Air enters and leaves a domed vacuum lid through two elbows. This is the upright half of an elbow.

- Datum: the point where its vertical axis meets the dome's outside, 198 mm from the dome's centre.
- The dome is 4 mm of 304, falls outward at about 18 degrees here, and has a vertical 28.3 mm hole. The joint is welded and vacuum-tight.
- At the top, a horizontal 28 × 2 mm tube of 304 leaves at a right angle. Its axis is 69 mm above the datum and its end is cut at 45 degrees.
- Clear bore: at least 22 mm.
- Pressure: up to 1 bar from outside, at 15 to 80 °C.
- The inside faces an open charge and must be easy to pickle.
- Two per lid, 80 a year.

The hole and the joining tube both suit stock 28 × 2 mm tube, so I use that in 304. Its 24 mm bore passes the 22 mm asked for, with no machining.

The top is sawn at 45 degrees, so two equal tube ends meet in a mitre and the bore keeps its size round the corner. The bottom is sawn square.

Length is set by the sloping dome. From the middle of the mitre to the lower end it is 84 mm, so the tube reaches 15 mm below the dome's outer face on its axis. On the downhill side, where the shell drops away, about 6 mm still stands inside the dome. That leaves room for a weld all round. A tube 8 mm shorter would end above the inner face on that side.

The part in build123d (millimetres):

```python
"""Port riser. The origin is the middle of the mitre, 69 above the brief's datum; the tube hangs from it."""

from build123d import *

TUBE_D, TUBE_WALL = 28, 2
RISER_L = 84  # ends inside the dome, with room for the weld
TUBE_BORE = TUBE_D - 2 * TUBE_WALL
length = RISER_L

with BuildPart() as tube:
    with BuildSketch(Plane.XY.offset(-length)):
        Circle(TUBE_D / 2)
        Circle(TUBE_BORE / 2, mode=Mode.SUBTRACT)
    extrude(amount=length + TUBE_D)
    split(bisect_by=Plane((0, 0, 0), z_dir=(0, 1, 1)), keep=Keep.BOTTOM)

result = tube.part
```
